The drive unit of a pallet truck moves up and down on two of these rods, 600 a year. Each is fixed in the unit's carrier and slides in two bushes on the frame.

Heights are from the carrier's underside. Carrier and boss form a 36 mm bore from 0 to 60. The bushes have 30 mm bores, in blocks from −66 to −26 and from 224 to 264. The rod must travel 10 mm up and 20 down, then stop against the blocks.

A spring of 39 mm inside diameter pushes down on the carrier through the rod. It sits between height 89 and the upper block, is 135 mm long as fitted and 175 free, and its preload must be adjustable. The upper block goes on last, over the free spring, and must be drawn down 20 mm, to the end of its travel, by an M10 × 35 bolt in the rod's top, through a washer 6 mm thick. The truck's weight then presses the spring the other 20 mm.

Laden braking puts about 3 kN across the rod at the upper bush and 4.5 kN at the lower. Floor dust, indoors.

The rod needs two journals in line with a seat between them, so it is turned from 42CrMo4, and journals and seat are ground in one holding. It is 360 mm long, from −76 to 284.

The journals are 29.95 mm. Bending is worst where the upper one begins, at 96 mm: with the unit fully down the bush is 168 mm away, and 3 kN gives about 191 MPa. A sharp inner corner at the step there can treble that stress locally and start a crack under repeated braking. The step therefore has a 1 mm radius, and the peak there is about twice 191, or 380 MPa.

The seat is 36.04 mm for a press fit. A 44 mm collar below it bears on the carrier. A grinding wheel can't reach into a sharp corner between them, and the radius it leaves would hold the collar off. So a relief groove 2 mm wide and 0.3 deep is turned in the seat beside the collar. The groove's own corner has a radius of only 0.2 mm, which clears the edge of the carrier's bore. Above the seat an M35 × 1.5 thread takes one nut against the boss and two under the spring for preload; it passes inside the spring's 39 mm.

The ends stand 10 mm below the lower block and 20 above the upper, so a washer bolted to each stops the travel. Both are tapped M10. The upper thread is 32 mm deep, so the bolt that draws the block down over the free spring can go fully home.

The part in build123d (millimetres):

```python
"""Guide rod, its foot at z = 0 and the carrier's underside at z = 76. The constants give heights from the floor."""

from build123d import *

GEAR_W = 25
GEAR_Z = 266
GEAR_RECESS = 3
SLEW_H = 25
SLEW_Z = GEAR_Z + GEAR_W - GEAR_RECESS
CARRIER_Z, CARRIER_T = SLEW_Z + SLEW_H + 3, 25
CARRIER_TOP = CARRIER_Z + CARRIER_T
GUIDE_D = 30
GUIDE_SEAT = 36
GUIDE_THREAD = 35
BUMP, DROOP = 10, 20  # a tyre worn to 220 still follows a hollow of 15
BLOCK_Z = (270, 560)
BLOCK_H = 40
GUIDE_FOOT, GUIDE_COLLAR = BLOCK_Z[0] - BLOCK_H / 2 - BUMP, BLOCK_Z[0] + BLOCK_H / 2 + DROOP + 0.5
GUIDE_TOP, GUIDE_TAPPED = BLOCK_Z[1] + BLOCK_H / 2 + DROOP, (22, 32)
GUIDE_BOSS_H = 35
GUIDE_THREAD_TOP = 412
GUIDE_BOSS_TOP = CARRIER_TOP + GUIDE_BOSS_H
STEP_RADIUS = 1  # where the upper journal begins, the place of the worst bending
RELIEF_W, RELIEF_DEPTH, RELIEF_RADIUS = 2, 0.3, 0.2  # the grinding wheel runs out here, so the collar meets the carrier
CUT = Mode.SUBTRACT
ON_FLOOR = (Align.CENTER, Align.CENTER, Align.MIN)


def outline(points, radius=0, mode=Mode.ADD):
    """A polygon in the open sketch, its corners rounded."""
    points = [tuple(p)[:2] for p in points]
    if sum(a[0] * b[1] - b[0] * a[1] for a, b in zip(points, points[1:] + points[:1])) < 0:
        points.reverse()
    face = Face(Wire.make_polygon(points))
    add(face.fillet_2d(radius, face.vertices()) if radius else face, mode=mode)


def rounds(d, start, end, at=((0, 0),), plane=Plane.XY, mode=Mode.ADD):
    """Bosses, or with CUT bores, along the plane's normal."""
    with Locations(*[plane.location * Pos(u, v, start) for u, v in at]):
        Cylinder(d / 2, end - start, align=ON_FLOOR, mode=mode)


def turned(profile):
    """A body of revolution about z from (diameter, z) corners."""
    with BuildSketch(Plane.XZ, mode=Mode.PRIVATE) as sketch:
        outline([(d / 2, z) for d, z in profile])
    revolve(sketch.sketch, Axis.Z)


def guide_rod_profile():
    """From the foot up: lower journal, collar, relief groove, the press seat in carrier and boss, M35 x 1.5, upper journal."""
    d, seat = GUIDE_D - 0.05, GUIDE_SEAT + 0.04
    relief = seat - 2 * RELIEF_DEPTH
    corners = [(0, GUIDE_FOOT), (d - 2, GUIDE_FOOT), (d, GUIDE_FOOT + 1), (d, GUIDE_COLLAR), (44, GUIDE_COLLAR), (44, CARRIER_Z),
               (relief, CARRIER_Z), (relief, CARRIER_Z + RELIEF_W), (seat, CARRIER_Z + RELIEF_W),
               (seat, GUIDE_BOSS_TOP - 7), (GUIDE_THREAD, GUIDE_BOSS_TOP - 5), (GUIDE_THREAD, GUIDE_THREAD_TOP - 1.5), (GUIDE_THREAD - 3, GUIDE_THREAD_TOP),
               (d, GUIDE_THREAD_TOP), (d, GUIDE_TOP - 1), (d - 2, GUIDE_TOP), (0, GUIDE_TOP)]
    return [(dia, z - GUIDE_FOOT) for dia, z in corners]


with BuildPart() as part:
    turned(guide_rod_profile())
    for z, radius in ((CARRIER_Z, RELIEF_RADIUS), (GUIDE_THREAD_TOP, STEP_RADIUS)):  # the inner corner at each height
        level = [e for e in part.edges().filter_by(GeomType.CIRCLE) if abs(e.center().Z - (z - GUIDE_FOOT)) < 0.01]
        fillet(min(level, key=lambda e: e.radius), radius)
    for face, depth in zip((Plane.XY, Plane.YX.offset(GUIDE_FOOT - GUIDE_TOP)), GUIDE_TAPPED):
        rounds(10, 0, depth, plane=face, mode=CUT)
        rounds(8.5, 0, depth + 6, plane=face, mode=CUT)

result = part.part
```
